The output gear of a strain wave joint must turn once per 51 cam turns. Heights are from its seat on a bearing ring of 38.5 bore, whose mouth has a 0.6 deep cone, then a 39.4 gland down to 1.5 for a 38.3 x 0.6 O-ring. Inside, a fixed flexspline (100 teeth, module 0.35, 25°, profile shift 0.116, tips 35.8) has teeth from −2 to 4, pushed out 0.3 to 0.35 by the cam. At 6 sits a 50 mm plate with a 36.995 spigot 1.5 long, which carries a 36 x 0.6 O-ring. On a 44 mm circle lie four M3 cap screws down into the bearing at 45°, 135°, 225° and 315°, a 2 mm dowel at 30°, and twelve M3 screws from above: at 0°, 90°, 180°, 270° and 15° either side. Peak torque is 18 N·m, shocks 35 and tilting loads 38. Yearly need: 2,000.

With 100 fixed teeth, 102 here give 102/2 = 51. The blank is turned from continuous-cast ductile iron, which cuts cleanly, and the teeth are broached straight through.

A 37 mm recess, 3.2 deep, clears the 36.65 mm tooth roots for the broach and takes the plate's spigot, whose O-ring seals against the recess wall. It also ends the teeth at 2.8, which is 1.2 short of the flexspline's open edge and leaves that edge unloaded. The tips are relieved by 0.05 mm a flank, so loaded teeth enter without catching.

Below the seat, a 38.495 mm spigot centres the ring. Its play of 0.005 mm, like that of the plate's spigot, is less than turning tolerances hold, so the parts are paired by size. A 39.3 mm collar, 0.6 high, pushes the O-ring past the bearing's cone and keeps it in the gland.

Four slots 3.2 deep sink the 3 mm cap heads under the plate. The twelve M3 holes are tapped through the full 6 mm, which gives two diameters of thread.

The model, in CadQuery:

```python
"""Circular spline."""

import math
import cadquery as cq

LEAD, BREAK = 0.3, 0.15  # lead-in chamfer; broken edge
GEAR_FIT = 0.005
CLEAR = {2: 2.2, 2.5: 2.7, 3: 3.4}
DOWEL_D = 2
FLANGE_D = 50
SPLINE_H = 6
OUTPUT_PCD, PAIR_ANGLE = 44, 15
SUNK_ANGLES, SLOT_ANGLES = [0, 90, 180, 270], [45, 135, 225, 315]
LINK_ANGLES = [a + side * PAIR_ANGLE for a in SUNK_ANGLES for side in (-1, 1)]
SLOT_W, SLOT_DEPTH = 6, 3.2
OUTPUT_DOWEL_ANGLE = 30
MODULE = 0.35
PRESSURE_ANGLE = 25
SPLINE_TEETH = 102
HOB_SHIFT = 0.9
FLEX_SHIFT = 2 * HOB_SHIFT - math.pi / 4 / math.tan(math.radians(PRESSURE_ANGLE))
SPLINE_SHIFT = FLEX_SHIFT - 0.01
SPLINE_TIP_D, SPLINE_ROOT_D = 35.75, 36.65
TIP_RELIEF, TIP_RELIEF_D = 0.05, 35.9  # off each flank at the circular spline's tips, running out on this diameter: it leads the loaded teeth into mesh
SPLINE_SPIGOT_H = 2.6
SPLINE_RECESS_D = 37
SPLINE_RECESS_H = 3.2
INNER_BORE = 38.5
SPLINE_GLAND_D = 39.4
GLAND_CONE_H = 0.6
SPLINE_COLLAR_D = SPLINE_GLAND_D - 0.1  # the collar pushes the greased O-ring past the lead-in and keeps it there
COLLAR_ROUND = 0.1


def polar(pcd, angles):
    return [(pcd / 2 * math.cos(math.radians(a)), pcd / 2 * math.sin(math.radians(a))) for a in angles]


def tooth_outline(teeth, shift, inner_d, outer_d, relieved=False):
    """Corners round a wheel of involute teeth; for the circular spline, round its gaps, which the tip relief widens at their mouths."""
    pressure = math.radians(PRESSURE_ANGLE)

    def half_width(d):
        there = math.acos(MODULE * teeth * math.cos(pressure) / d)
        return math.degrees((math.pi / 2 + 2 * shift * math.tan(pressure)) / teeth + math.tan(pressure) - pressure - math.tan(there) + there)

    def relief(d):
        return math.degrees(2 * TIP_RELIEF / d) * (TIP_RELIEF_D - d) / (TIP_RELIEF_D - SPLINE_TIP_D) if relieved and d < TIP_RELIEF_D else 0

    flank = [inner_d, TIP_RELIEF_D, outer_d] if relieved else [inner_d, outer_d]  # flanks are chords of the involute
    tooth = [(d, -1) for d in flank] + [(d, 1) for d in reversed(flank)]
    return [polar(d, [360 * k / teeth + side * (half_width(d) + relief(d))])[0] for k in range(teeth) for d, side in tooth]


def spline_gaps():
    return tooth_outline(SPLINE_TEETH, SPLINE_SHIFT, SPLINE_TIP_D - 0.1, SPLINE_ROOT_D, relieved=True)


tip_r, recess_r, flange_r = SPLINE_TIP_D / 2, SPLINE_RECESS_D / 2, FLANGE_D / 2
spigot_r, collar_r = (INNER_BORE - GEAR_FIT) / 2, SPLINE_COLLAR_D / 2

# Ring with its spigot, collar and recess
spline = (
    cq.Workplane("XZ")
    .moveTo(tip_r + LEAD, -SPLINE_SPIGOT_H)
    .lineTo(spigot_r - LEAD, -SPLINE_SPIGOT_H)
    .lineTo(spigot_r, -SPLINE_SPIGOT_H + LEAD)
    .lineTo(spigot_r, -GLAND_CONE_H)
    .lineTo(collar_r - COLLAR_ROUND, -GLAND_CONE_H)
    .tangentArcPoint((COLLAR_ROUND, COLLAR_ROUND))
    .lineTo(collar_r, 0)
    .lineTo(flange_r - BREAK, 0)
    .lineTo(flange_r, BREAK)
    .lineTo(flange_r, SPLINE_H - BREAK)
    .lineTo(flange_r - BREAK, SPLINE_H)
    .lineTo(recess_r + BREAK, SPLINE_H)
    .lineTo(recess_r, SPLINE_H - BREAK)
    .lineTo(recess_r, SPLINE_H - SPLINE_RECESS_H)
    .lineTo(tip_r, SPLINE_H - SPLINE_RECESS_H)
    .lineTo(tip_r, -SPLINE_SPIGOT_H + LEAD)
    .close()
    .revolve(360, (0, 0, 0), (0, 1, 0))
)

# Round-ended pockets that run out through the rim
pockets = (
    cq.Workplane("XY", origin=(0, 0, SPLINE_H - SLOT_DEPTH))
    .polarArray(FLANGE_D / 2, SLOT_ANGLES[0], 360, len(SLOT_ANGLES))
    .slot2D(FLANGE_D - OUTPUT_PCD + SLOT_W, SLOT_W)
    .extrude(SLOT_DEPTH)
)
spline = spline.cut(pockets)

# Clearance, tapped and dowel holes
top = cq.Workplane("XY", origin=(0, 0, SPLINE_H))
spline = (
    spline.copyWorkplane(top)
    .pushPoints(polar(OUTPUT_PCD, SLOT_ANGLES))
    .hole(CLEAR[3])
    .copyWorkplane(top)
    .pushPoints(polar(OUTPUT_PCD, SUNK_ANGLES + LINK_ANGLES))
    .hole(3)
    .copyWorkplane(top)
    .pushPoints(polar(OUTPUT_PCD, [OUTPUT_DOWEL_ANGLE]))
    .hole(DOWEL_D)
)

# Internal teeth
gaps = cq.Workplane("XY").polyline(spline_gaps()).close().extrude(SPLINE_H, both=True)
result = spline.cut(gaps)
```
